- Lower leg of a humanoid, from knee to ankle; 40 a year, indoors.
- Datum: knee axis and middle plane, X down the shin, Y to the rear.
- Bearing pairs: knee (0, 0), 30 × 13 mm; crank (−24, −36.3), 32 × 13 mm; inner faces 21 mm apart. Ankle (364, −43.5), 28 × 8 mm, 57 mm apart.
- Bearing covers: six M3 on 40 mm, at the ankle on 35 mm.
- A 16 mm thick link swings between the crank's bearings. It stops on an 18 mm buffer pad, then on a keyed steel bar with two M5.
- In a deep bend, two rubber rings, 38 mm across, arrive at (67, 20.4). 3 mm further, an aluminium land between them, 31.8 mm across and 7 mm wide, is the knee's firm stop.
- An 8 mm pin at (61.5, −20) carries two ankle rods, outside.
- Shin board: four M4 at X 221 and 267, 32 mm apart.
- Loads: 245 N m at the knee; 700 N along; 150 N sideways at the sole, 419 mm below the knee.

Three pairs of bearings have to line up, so cheeks, beam and fork are one piece of 7075-T6, milled from 85 mm plate. Bores that pass both cheeks and both fork tines serve to set the second side true.

The cheeks are 24.5 mm in radius, with an 18 mm slot that gives the link 1 mm on each side. A rib across the slot backs the buffer pad, and a groove across the front takes the stop bar's key, so the M5 screws carry no shear.

The beam is 25 mm deep and about 46 mm wide at its narrowest, and flares to a 76 mm fork. Pockets in flanks, shin and calf lighten it. I estimate 88 MPa at the peak knee torque, still to be tested.

Below the knee, a lug carries the reamed 8 mm bore, 72 mm long. A curved saddle on the same lug, 26 mm wide, meets both rubber rings over an arc instead of at a point.

The model, in FreeCAD:

```python
"""Shank."""

from math import acos, atan2, cos, degrees, dist, radians, sin, tan
import FreeCAD as App
import Part
from FreeCAD import Vector

X, Z = Vector(1, 0, 0), Vector(0, 0, 1)


def polar(r, angle, about=(0, 0)):
    return (about[0] + r * cos(radians(angle)), about[1] + r * sin(radians(angle)))


def heading(a, b):
    return degrees(atan2(b[1] - a[1], b[0] - a[0]))


def turned_by(point, angle, origin=(0, 0)):
    return polar(dist((0, 0), point), angle + heading((0, 0), point), origin)


def bolt_circle(d, count, start=0, about=(0, 0)):
    return [polar(d / 2, start + 360 * k / count, about) for k in range(count)]


THIGH_ANGLE = 65
SHANK_ANGLE = -4
KNEE_TOUCH = 23.5  # where saddle and buffers first meet in a deep bend
PITCH = {3: 0.5, 4: 0.7, 5: 0.8, 6: 1.0}
DRILL_POINT, DRILL_PAST = 140, 3  # tap drills go three pitches past the thread, where there is room
LEAD = 0.4  # lead-in chamfer of bores
SLIP = 0.02  # on the seat of a bearing that is bonded, G7
PRESS = 0.02  # off a bearing seat in aluminium, N7
NIP = 0.3  # room under the stop bar's key
BEARING_D = 32
BEARING_W = 13
ANKLE_BEARING_D = 28
ANKLE_BEARING_W = 8
SEAT, BONDED_SEAT = BEARING_D - PRESS, BEARING_D + SLIP
ANKLE_SEAT, ANKLE_BONDED_SEAT = ANKLE_BEARING_D - PRESS, ANKLE_BEARING_D + SLIP
NEEDLE_D = 30
NEEDLE_SEAT = NEEDLE_D - PRESS
FLOAT = 0.3  # room on each side of a bonded outer ring, in which it finds its place
SHOULDER_D, ANKLE_SHOULDER_D = 28, 25  # bores of the shoulders and rings, which touch the outer ring only
RING_PCD = 40
RING_SCREWS = 6
RING_THREAD = 7
CHEEK_R = 24.5
CRANK = 43.5  # from the knee axis to the second bearing of its cheek
SLOT_Z, CHEEK_Z, HEAD_Z = 9, 23.5, 26.5
CHEEK_FACES = {1: CHEEK_Z, -1: CHEEK_Z + FLOAT}  # left and right; the right rings stand clear of their bearings
CHEEK_INNER_Z = CHEEK_Z - BEARING_W
KNEE_ROCKER_AT = (61.5, -33.5)
BUFFER_D = 38
CRANK_ANGLE = 236.5
SHANK_CRANK_AT = polar(CRANK, CRANK_ANGLE)
ANKLE_AT, ANKLE_R = (364, -43.5), 21
SHIN_Y, CALF_Y, SHIN_FROM, SHIN_TO = -72, -47, 53, 292
STUD_AT, LUG_R = (61.5, -20), 14.5
STUD_BOSS, STUD_TIP = (20, 32), (11, 36)  # diameter and level
STUD_HOLE = 8  # reamed H7 for the g6 upper pin of the ankle's two actuators; on the knee's firm stop their ISO 12240-4 eyes, 24 across, clear the levers of the knee's drive, outside the cheeks, by 1
SADDLE_AT = turned_by(KNEE_ROCKER_AT, THIGH_ANGLE - SHANK_ANGLE - KNEE_TOUCH)  # where the buffers lie in a deep bend
SADDLE_Z, SADDLE_ANGLES, SADDLE_TIP_R, SADDLE_BLEND_R = 13, (297, 252), 2.5, 10.5  # a rib on the lug that takes them
HEAD_WINDOW, WINDOW_R = [(28, -20), (24.5, -57), (55.5, -61), (58, -33), (47, -21)], 6.5
FLANK = [(77, HEAD_Z), (150, 23), (300, 38)]
FORK_Z, THROAT_Z, THROAT_X, THROAT_R = FLANK[-1][1], 27, 306, 9
BEAM_POCKETS = [(2, [(89.5, -58.5, 4.5), (92.5, -61, 6.5), (98.5, -58.5, 4.5)]), (2, [(118, -60.5, 7.5), (146.5, -63.5, 4.5)]),
                (2, [(169.5, -55.5, 4.5), (195, -58.5, 7.5)]), (10, [(215.5, -58.5, 7.5), (241.5, -61.5, 4.5)]),
                (13, [(268.5, -54.5, 4.5), (284, -56, 6)])]  # floor level and outline
SHIN_POCKET, SHIN_POCKET_DEPTH = [(230.5, 0, 3.5), (264, -6, 4.5), (264, 6, 4.5)], 18
CALF_POCKETS = [[(209.5, -3, 4.5), (220, -3, 4.5), (220, 3, 4.5), (209.5, 3, 4.5)],
                [(275.5, -6, 4.5), (288, -15, -4.5), (297, -22, 4.5), (299, -22, 4.5), (299, 22, 4.5), (297, 22, 4.5), (288, 15, -4.5), (275.5, 6, 4.5)]]
CALF_FLOOR = 5  # left behind the shin's face
SHIN_SCREWS = [(x, z) for x in (221, 267) for z in (-16, 16)]  # parked in their holes; they hold nothing until a board is fitted
SHIN_HOLES, SHIN_THREAD = (105, 189), 7.5
HEAD_HOLE, FORK_HOLE = (11.5, -53), (328, -55)
SLOT_FLOOR, NOTCH_FLOOR, NOTCH_FROM, NOTCH_TO, NOTCH_R = 30, 52, 8, 30, 8.5  # measured from the line of the cheek's two bearings
PAD_SEAT_D = 17.6
PAD_AT = 40
PAD_TOP = 14
PAD_FOOT = 6
PAD_RIB, PAD_L = 9, SLOT_FLOOR + PAD_FOOT - PAD_TOP  # a rib across the slot backs it
BROW_ANGLE = heading(SHANK_CRANK_AT, (SHIN_FROM, SHIN_Y)) + 90 - degrees(acos(CHEEK_R / dist(SHANK_CRANK_AT, (SHIN_FROM, SHIN_Y))))
BROW_AT = polar(CHEEK_R, BROW_ANGLE - 90, SHANK_CRANK_AT)  # where the head's front face leaves the cheek
BAR_SCREW_AT = 10
BAR_SCREW_Z = 17
KEY_AT, KEY_W, KEY_H, KEY_PLAY = 17, 4, 3, 0.1  # the bar's key lies in a groove across both cheeks, and takes the link's push off the screws
BAR_THREAD, BAR_DRILL_PAST = 8.3, 1.5  # ends short of the bearing's seat
BROW_HOLE_AT, BROW_THREAD, BROW_SINK = 46, 8.5, 9
CAP_SPIGOT = 1.5
CAP_PCD = 35
CAP_START = 24
CAP_THREAD = 6
ANKLE_SEAT_Z = FORK_Z - CAP_SPIGOT
ANKLE_INNER_Z = ANKLE_SEAT_Z - ANKLE_BEARING_W


def belt(*wheels):
    """The face inside a belt that runs counter-clockwise round wheels (x, y, r); r < 0 is a hollow, r = 0 a corner."""
    runs = []
    for (*a, ra), (*b, rb) in zip(wheels, wheels[1:] + wheels[:1]):
        out = heading(a, b) - degrees(acos((ra - rb) / dist(a, b)))
        runs.append((polar(ra, out, a), polar(rb, out, b), out))
    edges = []
    for (start, end, out), (on, _, next_out), (*centre, r) in zip(runs, runs[1:] + runs[:1], wheels[1:] + wheels[:1]):
        edges.append(Part.LineSegment(Vector(*start, 0), Vector(*end, 0)).toShape())
        if r:
            wrap = (next_out - out) % 360 if r > 0 else -((out - next_out) % 360)
            middle = polar(r, out + wrap / 2, centre)
            edges.append(Part.Arc(Vector(*end, 0), Vector(*middle, 0), Vector(*on, 0)).toShape())
    return Part.Face(Part.Wire(edges))


def pos(x, y, z=0):
    return App.Placement(Vector(x, y, z), App.Rotation())


def placed(shape, places):
    """Copies of a shape, one at each place."""
    return [shape.transformed(place.toMatrix()) for place in places]


def prism(face, start, height, plane=App.Placement()):
    """A face of the plane, extruded by height from the level start."""
    solid = face.translated(Vector(0, 0, start)).extrude(Vector(0, 0, height))
    return solid.transformed(plane.toMatrix())


def revolved(points):
    """The solid that a profile (radius, level) makes round Z."""
    profile = Part.makePolygon([Vector(r, 0, z) for r, z in [*points, points[0]]])
    return Part.Face(profile).revolve(Vector(0, 0, 0), Z, 360)


def drill_depth(d, thread, past=DRILL_PAST):
    return thread + past * PITCH[d]


def point_of(d):
    return d / 2 / tan(radians(DRILL_POINT / 2))


def tapped(d, thread, past=DRILL_PAST):
    """A blind tapped hole that goes down from the origin."""
    core, deep = d - PITCH[d], drill_depth(d, thread, past)
    return revolved([(0, 0), (0, -deep - point_of(core)), (core / 2, -deep), (core / 2, -thread), (d / 2, -thread), (d / 2, 0)])


def seat(d, depth, both=False):
    """A bore that goes down from the origin, with a lead-in at its mouth, or at both."""
    r = d / 2
    low = [(r + LEAD, -depth), (r, LEAD - depth)] if both else [(r, -depth)]
    return revolved([(0, 0), (0, -depth), *low, (r, -LEAD), (r + LEAD, 0)])


def on_both_sides(points, z, right_z=None):
    """Places on the two faces at z and -z (or -right_z), each looking outward."""
    return [App.Placement(Vector(x, y, level), App.Rotation(X, turn)) for x, y in points for level, turn in ((z, 0), (-(right_z or z), 180))]


def seat_pair(left, right, shoulder, inner_z, face, right_face, room=FLOAT):
    """The bores for two bearings whose inner faces lie at inner_z; the one on -Z has room to find its place."""
    bores = Part.makeCylinder(shoulder / 2, 2 * face, Vector(0, 0, -face))
    for place, d, depth in zip(on_both_sides([(0, 0)], face, right_face), (left, right), (face - inner_z, right_face - inner_z + room)):
        bores = bores.fuse(seat(d, depth).transformed(place.toMatrix()))
    return bores.removeSplitter()


def cheek_seats(crank_at):
    """For the needle bearings on the origin and the crank's ball bearings."""
    levels = (CHEEK_INNER_Z, *CHEEK_FACES.values())
    return [seat_pair(NEEDLE_SEAT, NEEDLE_SEAT, SHOULDER_D, *levels, 0),
            seat_pair(SEAT, BONDED_SEAT, SHOULDER_D, *levels).translated(Vector(*crank_at, 0))]


def ankle_seats(inner_z, face):
    return seat_pair(ANKLE_SEAT, ANKLE_BONDED_SEAT, ANKLE_SHOULDER_D, inner_z, face, face)


def ring_screws(at, start=0):
    return bolt_circle(RING_PCD, RING_SCREWS, start, at)


def cheek_screws(angle):
    """The twelve screws of a cheek whose second bearing lies at angle from the first."""
    return ring_screws((0, 0), angle + 30) + ring_screws(polar(CRANK, angle), angle + 30)


def cap_screws(at=(0, 0), start=CAP_START):
    return bolt_circle(CAP_PCD, RING_SCREWS, start, at)


def upright(at, angle):
    """A plane through at whose X runs at angle and whose Y is the shank's Z."""
    return App.Placement(Vector(*at, 0), App.Rotation(Z, angle) * App.Rotation(X, 90))


SHIN = upright((0, SHIN_Y), 0)  # the front face; its Y is the shank's Z
BROW = upright(BROW_AT, BROW_ANGLE)  # the front face of the head
KNEE_SLOT = upright((0, 0), CRANK_ANGLE)  # looks out of the slot between the cheeks
PAD_SEAT = KNEE_SLOT * pos(PAD_AT, 0, -SLOT_FLOOR - PAD_FOOT)
BAR_SCREWS = [(BAR_SCREW_AT, -BAR_SCREW_Z), (BAR_SCREW_AT, BAR_SCREW_Z)]


def shank_outline():
    lug_side = STUD_AT[0] + LUG_R
    return belt((0, 0, CHEEK_R), (*SHANK_CRANK_AT, CHEEK_R), (SHIN_FROM, SHIN_Y, 0), (SHIN_TO, SHIN_Y, 0), (346, -83, -20), (*ANKLE_AT, ANKLE_R),
                (316, -40, 12), (289, CALF_Y + 12, -12), (lug_side + 13, CALF_Y + 12, -12), (*STUD_AT, LUG_R), (54, 15.5, -20))


def saddle_outline():
    """The side view in the middle plane, with the saddle."""
    rear, front = ((*polar(BUFFER_D / 2 + SADDLE_TIP_R + 0.1, angle, SADDLE_AT), SADDLE_TIP_R) for angle in SADDLE_ANGLES)
    saddle = belt((*STUD_AT, LUG_R), rear, (*SADDLE_AT, -BUFFER_D / 2), front)
    blank = prism(shank_outline(), -SADDLE_Z, SADDLE_Z).fuse(prism(saddle, -SADDLE_Z, SADDLE_Z)).removeSplitter()
    outline = max(blank.Faces, key=lambda f: f.CenterOfMass.z).OuterWire
    return Part.Face(outline.makeOffset2D(SADDLE_BLEND_R).makeOffset2D(-SADDLE_BLEND_R).Wires[0])


def flank_waste(side):
    """What is cut from one flank of the beam, as seen from the front."""
    start, middle, end = [Vector(x, side * z, 0) for x, z in FLANK]
    top = side * (FORK_Z + 5)
    rest = Part.makePolygon([end, Vector(end.x, top, 0), Vector(start.x, top, 0), start])
    return Part.Face(Part.Wire([Part.Arc(start, middle, end).toShape(), *rest.Edges]))


def throat():
    near, far, z = THROAT_X + THROAT_R, ANKLE_AT[0] + ANKLE_R + THROAT_R, THROAT_Z - THROAT_R
    return belt((near, -z, THROAT_R), (far, -z, THROAT_R), (far, z, THROAT_R), (near, z, THROAT_R))


def head_window():
    corners = [Vector(x, y, 0) for x, y in HEAD_WINDOW]
    window = prism(Part.Face(Part.makePolygon([*corners, corners[0]])), -FORK_Z, 2 * FORK_Z)
    return window.makeFillet(WINDOW_R, [e for e in window.Edges if e.BoundBox.ZLength > FORK_Z])


def slot_notch():
    near, far, z = CRANK + NOTCH_FROM + NOTCH_R, CRANK + NOTCH_TO, SLOT_Z - NOTCH_R
    return belt((near, -z, NOTCH_R), (far, -z, NOTCH_R), (far, z, NOTCH_R), (near, z, NOTCH_R))


def slot_bays():
    """The deep parts of the slot, before and behind the pad's rib."""
    return [belt((start, 0, SLOT_Z), (end, 0, SLOT_Z))
            for start, end in ((-CHEEK_R - SLOT_Z, PAD_AT - PAD_RIB - 2 * SLOT_Z), (PAD_AT + 0.5, CRANK + CHEEK_R + SLOT_Z))]


shank = prism(shank_outline(), -FORK_Z, 2 * FORK_Z)
shank = shank.fuse(prism(saddle_outline(), -SADDLE_Z, 2 * SADDLE_Z)).removeSplitter()

# head: faces, studs and the sunken seats of the rings
head_face = Part.makePlane(150, 170, Vector(FLANK[0][0] - 150, -85, 0))
cheek_face = Part.makePlane(150, 60, Vector(CRANK / 2 - 75, CHEEK_R - 60, 0))
cheek_turn = App.Placement(Vector(0, 0, 0), App.Rotation(Z, CRANK_ANGLE))
for side in (1, -1):
    shank = shank.cut(prism(head_face, side * HEAD_Z, side * FORK_Z))
    shank = shank.cut(prism(cheek_face, side * CHEEK_FACES[side], side * FORK_Z, cheek_turn))
for d, z in (STUD_BOSS, STUD_TIP):
    shank = shank.fuse(Part.makeCylinder(d / 2, 2 * z, Vector(*STUD_AT, -z))).removeSplitter()
shank = shank.cut(seat(STUD_HOLE, 2 * STUD_TIP[1], True).translated(Vector(*STUD_AT, STUD_TIP[1])))
shank = shank.cut(head_window())

# beam and fork
for waste in (flank_waste(1), flank_waste(-1), throat()):
    shank = shank.cut(prism(waste, 0, SHIN_Y, SHIN))
for floor, wheels in BEAM_POCKETS:
    for side in (1, -1):
        shank = shank.cut(prism(belt(*wheels), side * floor, side * FORK_Z))
shank = shank.cut(prism(belt(*SHIN_POCKET), 0, -SHIN_POCKET_DEPTH, SHIN))
for wheels in CALF_POCKETS:
    shank = shank.cut(prism(belt(*wheels), -CALF_FLOOR, SHIN_Y, SHIN))

# slot for the knee link, with the pad's rib and seat
slot = Part.makeBox(200, 2 * SLOT_Z, PAD_TOP + CHEEK_R + 1, Vector(-100, -SLOT_Z, -PAD_TOP))
shank = shank.cut(slot.transformed(KNEE_SLOT.toMatrix()))
for bay in slot_bays():
    shank = shank.cut(prism(bay, -SLOT_FLOOR, SLOT_FLOOR, KNEE_SLOT))
shank = shank.cut(Part.makeCylinder(PAD_SEAT_D / 2, PAD_L).transformed(PAD_SEAT.toMatrix()))
shank = shank.cut(prism(slot_notch(), -NOTCH_FLOOR, NOTCH_FLOOR, KNEE_SLOT))
shank = shank.removeSplitter()

# bearing seats and their screws
for bores in cheek_seats(SHANK_CRANK_AT):
    shank = shank.cut(bores)
shank = shank.cut(ankle_seats(ANKLE_INNER_Z, FORK_Z).translated(Vector(*ANKLE_AT, 0)))
shank = shank.cut(placed(tapped(3, RING_THREAD), on_both_sides(cheek_screws(CRANK_ANGLE), *CHEEK_FACES.values())))
cap_places = [*on_both_sides([*cap_screws(ANKLE_AT), FORK_HOLE], FORK_Z), *on_both_sides([HEAD_HOLE], HEAD_Z), *[SHIN * pos(x, 0) for x in SHIN_HOLES]]
shank = shank.cut(placed(tapped(3, CAP_THREAD), cap_places))
shank = shank.cut(placed(tapped(4, SHIN_THREAD), [SHIN * pos(*p) for p in SHIN_SCREWS]))

# groove and screws of the stop bar
groove = Part.makeBox(KEY_W + KEY_PLAY, 2 * FORK_Z, KEY_H + NIP, Vector(KEY_AT - (KEY_W + KEY_PLAY) / 2, -FORK_Z, -KEY_H - NIP))
shank = shank.cut(groove.transformed(BROW.toMatrix()))
shank = shank.cut(placed(tapped(5, BAR_THREAD, BAR_DRILL_PAST), [BROW * pos(*p) for p in BAR_SCREWS]))
brow_hole = BROW * pos(BROW_HOLE_AT, 0)
shank = shank.cut(tapped(4, BROW_THREAD).transformed(brow_hole.toMatrix()))
sink = Part.makeCone(0, BROW_SINK / 2, BROW_SINK / 2, Vector(0, 0, -BROW_SINK / 2))
shank = shank.cut(sink.transformed(brow_hole.toMatrix()))

result = shank.removeSplitter()
Part.show(result)
```
